The last gear of a small robot's wheel drive turns the wheel shaft with up to 23 mN m, and must reduce the speed 4:1. Heights are from the motor's face. The shaft offers a collar whose face is at 7.1 mm, then a knurled 4 mm seat up to 9.6 mm. The driving pinion, 10.0 mm away, has 10 teeth of module 0.4, shift +0.3, from 6.9 to 9.9 mm. Under this gear passes another one, whose top is at 6.9 mm and which comes within 3.8 mm of the shaft's centre. A cover lies at 10.1 mm, with a ring groove 0.5 mm deep between radii of 4 and 6 mm. The case wall is 8.8 mm from the centre. Yearly number: 100,000.

A 4:1 ratio from ten teeth means 40 teeth, with a shift of −0.3 to keep the 10.0 mm centre distance. The tip radius is 8.24 mm, which clears the wall by about 0.5 mm.

The teeth are 2.2 mm wide and start 0.4 mm above the collar. That leaves 0.6 mm over the gear that passes below. A tooth carries 23 / 8 = 2.9 N, which suits acetal.

The hub is 6.4 mm across and 2.9 mm long. It ends 0.1 mm short of the cover, so it also limits the shaft's end play. Its 3.97 mm bore is pressed onto the knurl until it meets the collar, and a 0.3 mm lead-in starts it straight.

The gear is injection moulded, and its gate lies on the cover's side at a radius of 5 mm. What is left of the gate runs in the cover's groove, where no gear can touch it.

CAD program (FreeCAD, mm):

```python
"""Output gear. It is pressed home against the shaft's collar, whose face is z = 0 here, 7.1 above the motor's face."""

import math
import FreeCAD as App
import Part
from FreeCAD import Vector

LEAD_IN = 0.3
MODULE = 0.4
BULL = 40
SHIFT = 0.3
BACKLASH = 0.08
CASE_H = 10.1
BULL_Z = 7.1
BULL_HUB = 0.4
BULL_T = 2.2
GEAR_SEAT_D = 4
END_PLAY = 0.1


def gear_outline(teeth, shift, z):
    """Involute teeth at 20 degrees, one of them on +x."""
    pitch_r, angle = MODULE * teeth / 2, math.radians(20)
    base, tip, root = pitch_r * math.cos(angle), pitch_r + MODULE * (1 + shift) - 0.04, pitch_r - MODULE * (1.25 - shift)
    involute = lambda a: math.tan(a) - a
    half = lambda r: (MODULE * (math.pi / 2 + 2 * shift * math.tan(angle)) - BACKLASH / 2) / (2 * pitch_r) + involute(angle) - involute(math.acos(min(base / r, 1)))
    point = lambda r, a: Vector(r * math.cos(a), r * math.sin(a), z)
    low, edges = max(base, root), []
    for k in range(teeth):
        middle = 2 * math.pi * k / teeth
        start, end = middle - half(low), middle + half(low)
        rising = [point(r, middle - half(r)) for r in (low, (low + tip) / 2, tip)]
        falling = [point(r, middle + half(r)) for r in (tip, (low + tip) / 2, low)]
        if low > root:
            edges.append(Part.makeLine(point(root, start), rising[0]))
        edges.append(Part.Arc(*rising).toShape())
        edges.append(Part.makeLine(rising[-1], falling[0]))
        edges.append(Part.Arc(*falling).toShape())
        if low > root:
            edges.append(Part.makeLine(falling[-1], point(root, end)))
        edges.append(Part.makeLine(point(root, end), point(root, start + 2 * math.pi / teeth)))
    return Part.Face(Part.Wire(edges))


hub, r = CASE_H - END_PLAY - BULL_Z, GEAR_SEAT_D / 2 - 0.015
gear = gear_outline(BULL, -SHIFT, BULL_HUB).extrude(Vector(0, 0, BULL_T))
gear = gear.fuse(Part.makeCylinder(3.2, hub))
bore = Part.makeCone(r + LEAD_IN, r, LEAD_IN).fuse(Part.makeCylinder(r, hub - LEAD_IN, Vector(0, 0, LEAD_IN)))

result = gear.cut(bore).removeSplitter()
Part.show(result)
```
